This door covers the front of a wall box, 420 × 560, and may not stand beyond that outline. Datum: the box's centre in its front plane, z out.

- An inner cover, 1.5 thick, has lips with outer faces at x ±198.5 and y ±270, up to z 19.3. The side lips are 440 long.
- Two hinges turn about x −202, z 9.5, at y ±180. Their leaves are welded inside the door's left edge, at x −205.5, from z 9.5 to 20.5.
- Two foam pads, 2.2 thick when pressed, sit between door and lips.
- A breaker toggle reaches z 16; leave 5 mm.
- The latch sits at x 160, y 0: body 16 × 52, two 6 mm bosses at y ±29, covered by a bezel 19 × 66.
- Opens at least 100°. Bears a 100 N pull at the latch.
- 2,000 a year.

The pads put the door's inner face at z 21.5, which clears the toggle by 5.5 mm. I make the door 414 × 552 in 1.5 mm DC01, 3 and 4 mm inside the box's outline.

Three edges are 18 mm deep and hide the lips and the gap behind. The hinge edge is only 14. At 18 it would swing into the inner cover's lip at about 76°. At 14 it passes, and the door opens to 120°, where it meets the corner of the box.

The latch opening is 16.5 × 52.5 mm with a 6.5 mm slot for the two bosses. All of it lies under the bezel, and 0.25 mm on each side locates the case.

At the corners the side edges lap over the ends of the top and bottom ones with a 0.2 mm seam, so nothing is welded or ground there. Small slits remain where the bends meet. Laser cutting and four bends make it, the long sides first.

CAD program (CadQuery, mm):

```python
"""Door. Its outer face lies on z = 0 here, which is 23 mm in front of the box's front plane."""

import cadquery as cq

T = 1.5
BEND_R = 1
SEAM = 0.2
DOOR_W = 414
DOOR_H = 552
DOOR_EDGE = 18
DOOR_HINGE_EDGE = 14  # swings round the knuckles
DOOR_RELIEF = 0.5
LATCH_X = 160
CASE_W = 16
CASE_L = 52
BOSS_Y = 29
BOSS_D = 6

corner = T + BEND_R


def folded(plane, width, left, right):
    """The section of a sheet that hangs under z = 0, with an edge bent down at each end."""
    x = width / 2
    return (
        cq.Workplane(plane)
        .moveTo(-x, -left)
        .lineTo(-x, -corner)
        .tangentArcPoint((corner, corner))
        .lineTo(x - corner, 0)
        .tangentArcPoint((corner, -corner))
        .lineTo(x, -right)
        .lineTo(x - T, -right)
        .lineTo(x - T, -corner)
        .tangentArcPoint((-BEND_R, BEND_R))
        .lineTo(-x + corner, -T)
        .tangentArcPoint((-BEND_R, -BEND_R))
        .lineTo(-x + T, -left)
        .close()
    )


across = folded("XZ", DOOR_W, DOOR_HINGE_EDGE, DOOR_EDGE).extrude(DOOR_H / 2, both=True)
# the side edges lap the ends of the other two
ends = (
    cq.Workplane("XY")
    .pushPoints([(0, -DOOR_H / 2), (0, DOOR_H / 2)])
    .box(DOOR_W - 2 * corner, 2 * corner, 2 * corner)
)
along = folded("YZ", DOOR_H, DOOR_EDGE, DOOR_EDGE).extrude(
    DOOR_W / 2 - corner - DOOR_RELIEF, both=True
)
flanges = (
    cq.Workplane("XY", origin=(0, 0, -DOOR_EDGE))
    .pushPoints([(0, -(DOOR_H - T) / 2), (0, (DOOR_H - T) / 2)])
    .rect(DOOR_W - 2 * (T + SEAM), T)
    .extrude(DOOR_EDGE - corner - 2 * DOOR_RELIEF)
)

latch = cq.Workplane("XY", origin=(LATCH_X, 0, 0))
case = latch.rect(CASE_W + 0.5, CASE_L + 0.5).extrude(-T).edges("|Z").fillet(2)
bosses = latch.slot2D(2 * BOSS_Y + BOSS_D + 0.5, BOSS_D + 0.5, 90).extrude(-T)

result = across.cut(ends).union(along).union(flanges).cut(case).cut(bosses)
```
